At the peak of a lantern's six-sided sheet metal roof, six panel tips meet and leave a ragged joint. Design the piece that covers it and passes the clamping force from the finial to the roof. Quantity: 60,000 a year.

Take the finial's flat underside as datum, with depths measured down the axis. The finial is a 9 mm ball with a seat 5.2 mm across. Its M4 stem runs down the axis into a nut under the tips. The spire's six ridges are 4.95 mm from the axis at 3.0 mm depth and 6.06 mm at 6.0 mm depth. The tips turn in at 2.3 mm depth.

The finial is screwed down hard on this piece. It sits in hot gas from a candle and is seen from all sides.

A round bell covers six corners without having to be lined up with them. It is drawn from 0.5 mm DC01 steel in two draws, then trimmed and pierced.

The top is a flat 5.4 mm across, just wider than the ball's 5.2 mm seat. Its 4.2 mm hole lets the M4 stem through with 0.2 mm of play. From there the wall turns down through 50 degrees and steepens gently towards the rim.

That curve is chosen to touch each ridge twice: near the tip, at 3.0 mm depth, and at the rim, 6 mm down. Two contacts on each of six ridges keep the cap from rocking when the finial is tightened. The rim is 13.2 mm across outside, so the joint is hidden.

The part in FreeCAD (millimetres):

```python
"""Cap. Lies upside down: its top face is z = 0."""

from math import cos, radians, sin

import FreeCAD as App
import Part
from FreeCAD import Vector

T = 0.5  # sheet
CAP = [2.7, (50, 1), (27, 13)]  # it sits on the six ridges, at its rim and at their tips
CAP_H = 6
CAP_HOLE_D = 4.2


def on_arc(centre, radius, angle):
    """(x, z) on a bend, at an angle up from its lowest point."""
    a = radians(angle)
    return centre + Vector(radius * sin(a), 0, -radius * cos(a))


flat, (bend, bend_r), (flare, flare_r) = CAP
end = bend + flare
bend_centre = Vector(flat, 0, T + bend_r)
flare_centre = on_arc(bend_centre, bend_r - flare_r, bend)  # the two arcs are tangent

hole_bottom = Vector(CAP_HOLE_D / 2, 0, 0)
hole_top = Vector(CAP_HOLE_D / 2, 0, T)
flat_bottom = Vector(flat, 0, 0)
flat_top = Vector(flat, 0, T)
outer_bend_end = on_arc(bend_centre, bend_r + T, bend)
inner_bend_end = on_arc(bend_centre, bend_r, bend)
outer_rim = on_arc(flare_centre, flare_r + T, end)
inner_rim = on_arc(flare_centre, flare_r, end)

profile = [
    Part.LineSegment(hole_bottom, flat_bottom),
    Part.Arc(flat_bottom, on_arc(bend_centre, bend_r + T, bend / 2), outer_bend_end),
    Part.Arc(outer_bend_end, on_arc(flare_centre, flare_r + T, bend + flare / 2), outer_rim),
    Part.LineSegment(outer_rim, inner_rim),
    Part.Arc(inner_rim, on_arc(flare_centre, flare_r, bend + flare / 2), inner_bend_end),
    Part.Arc(inner_bend_end, on_arc(bend_centre, bend_r, bend / 2), flat_top),
    Part.LineSegment(flat_top, hole_top),
    Part.LineSegment(hole_top, hole_bottom),
]
face = Part.Face(Part.Wire([curve.toShape() for curve in profile]))
cap = face.revolve(Vector(0, 0, 0), Vector(0, 0, 1), 360)

# trim the rim level
above = Part.makeBox(20, 20, 5, Vector(-10, -10, CAP_H))
result = cap.cut(above)
Part.show(result)
```
